The house cables of a 240 V, 109 A generator land on a breaker and a neutral link, side by side. One insulating base is to carry both.

Datum: the base's centre, with z = 0 on the plastic floor it stands on.

- Breaker: foot 84 × 52 mm, centred at (0, -18), held by two 4.2 mm tapping screws at x = ±27.
- Neutral: a copper link 60 × 22 × 3 mm along x, centred at (0, 27), held by a 4.2 mm tapping screw in its middle.
- Two M8 × 20 hexagon bolts stand upright through the link at x = ±18. Nuts are tightened on them from above with one spanner. A lug 18 mm wide and 24 mm high sits on the one at x = -18, with its cable mouth at x = -48. The house's neutral lands on the other, and its cable leaves toward +x.
- Floor: two 6.3 mm screws at (±52, -18), with spring nuts below.
- A stray strand must not bridge neutral and breaker.
- Terminals run warm; the material must not feed a fire.
- 20,000 a year.

Warm terminals under clamping load call for a stiff, flame-retardant insulator: PBT with 30% glass, in a grade rated UL 94 V-0, injection moulded. The plain grade burns. A solid block would sink and warp, so it is a shell 88 × 94 mm and 12 mm high, with 3 mm walls and bosses where the screws bite.

The M8 bolts sit head down in hexagonal pockets 5.3 mm deep, which hold them while the nuts are tightened. The link lies over the heads and traps them. The material is thickened below each pocket, leaving 2.7 mm under the head.

Two barriers, 28 mm high, 3 mm thick at the foot and 2 mm at the top, flank the neutral. One parts it from the breaker, and is taller than link and lug at 27 mm. The lug's mouth reaches 16 mm past its end, so that cable needs a sleeve, drawn over the bare lug until it lies behind the barrier. The house's neutral needs the same: the barrier ends 14 mm past its stud, and a lug like the first reaches 30 mm.

Feet 3 mm thick reach out to the floor screws at ±52 mm, clear of the breaker's ends at ±42, so the block can be screwed down with the breaker already on it. The mould needs no slides.

The part in FreeCAD (millimetres):

```python
"""Load block. Carries the breaker, and the neutral's link between barriers."""

import math
import FreeCAD as App
import Part
from FreeCAD import Vector

CLEAR = 7
LOAD_BLOCK_PLAN = (88, 94)
LOAD_BLOCK_H = 12
BREAKER_Y = -18
BREAKER_SCREWS = [(-27, 0), (27, 0)]
NEUTRAL_Y = 27
STUD_PITCH = 36
LOAD_SCREWS = [(-52, BREAKER_Y), (52, BREAKER_Y)]
LOAD_STUDS = [(x, NEUTRAL_Y) for x in (-STUD_PITCH / 2, STUD_PITCH / 2)]


def outline(corners, radius, z):
    """A closed wire at height z: an arc of the radius about each corner's centre, with lines between."""
    half = 180 / len(corners)
    arcs = [[Vector(*polar(radius, way + turn, (x, y)), z) for turn in (-half, 0, half)] for x, y, way in corners]
    edges = []
    for k, arc in enumerate(arcs):
        edges.append(Part.Arc(*arc).toShape())
        edges.append(Part.makeLine(arc[2], arcs[(k + 1) % len(arcs)][0]))
    return Part.Wire(edges)


def centred(length, width, radius, at=(0, 0)):
    """The corners of a rounded rectangle: the centre of each arc, and the angle at which the corner points."""
    u, v = length / 2 - radius, width / 2 - radius
    return [(at[0] + a * u, at[1] + b * v, way) for a, b, way in ((1, 1, 45), (-1, 1, 135), (-1, -1, 225), (1, -1, 315))]


def drafted(start, end, corners, radius, draft):
    """A prism whose outline is given at start and leans in by the draft toward end."""
    lean = abs(end - start) * math.tan(math.radians(draft))
    return Part.makeLoft([outline(corners, radius, start), outline(corners, radius - lean, end)], True, True)


def cones(start, end, diameter, places, draft=1.5):
    """Round bosses or cored holes, of that diameter at start, going down to end."""
    lean = (start - end) * math.tan(math.radians(draft))
    return [Part.makeCone(diameter / 2, diameter / 2 - lean, start - end, Vector(x, y, start), Vector(0, 0, -1)) for x, y in places]


def polar(radius, degrees, at=(0, 0)):
    return at[0] + radius * math.cos(math.radians(degrees)), at[1] + radius * math.sin(math.radians(degrees))


def centred_at(edge, *heights):
    """Whether the edge's centre is at one of the heights."""
    return any(abs(edge.CenterOfMass.z - z) < 0.01 for z in heights)


HEX_SIZES = {6: (10, 4, 5.2), 8: (13, 5.3, 6.8), 10: (16, 6.4, 8.4), 12: (18, 7.5, 10.8)}  # across flats, head, nut

plan, screws = centred(*LOAD_BLOCK_PLAN, 4.5), [(0, NEUTRAL_Y), *[(x, BREAKER_Y) for x, _ in BREAKER_SCREWS]]
roof = LOAD_BLOCK_H - 3

part = drafted(0, LOAD_BLOCK_H, plan, 4.5, 1)
ears = centred(2 * LOAD_SCREWS[1][0] + 20, 22, 5, (0, BREAKER_Y))
part = part.fuse(Part.Face(outline(ears, 5, 0)).extrude(Vector(0, 0, 3)))
for side in (-1, 1):
    part = part.fuse(drafted(LOAD_BLOCK_H, 40, centred(64, 3, 1.2, (0, NEUTRAL_Y + side * 16)), 1.2, 1))
part = part.cut(drafted(0, roof, plan, 4.5 - 3, 1))
part = part.fuse(cones(roof, LOAD_BLOCK_H - 8, 20, LOAD_STUDS) + cones(roof, 1, 9, screws)).removeSplitter()

# The inside corners: under the roof, round the feet of the barriers, and where the ears meet the sides
inside_corners = []
for edge in part.Edges:
    centre = edge.CenterOfMass
    under_roof = centred_at(edge, roof)
    barrier_foot = centred_at(edge, LOAD_BLOCK_H) and abs(centre.x) < 33 and abs(centre.y) < 45
    ear_root = centred_at(edge, 1.5, 3) and abs(centre.x) < LOAD_BLOCK_PLAN[0] / 2
    if under_roof or barrier_foot or ear_root:
        inside_corners.append(edge)
part = part.makeFillet(0.8, inside_corners)

pocket_floor = LOAD_BLOCK_H - HEX_SIZES[8][1]
for stud in LOAD_STUDS:
    corners = [(*polar(7.9 - 0.8 / math.cos(math.radians(30)), 60 * k, stud), 60 * k) for k in range(6)]
    part = part.cut(drafted(LOAD_BLOCK_H, pocket_floor, corners, 0.8, 0.5))
part = part.makeFillet(0.4, [edge for edge in part.Edges if centred_at(edge, pocket_floor)])

part = part.cut(cones(LOAD_BLOCK_H, 1, 3.4, screws, 0.5))
part = part.cut([Part.makeCylinder(CLEAR / 2, 3, Vector(x, y, 0)) for x, y in LOAD_SCREWS])

result = part
Part.show(result)
```
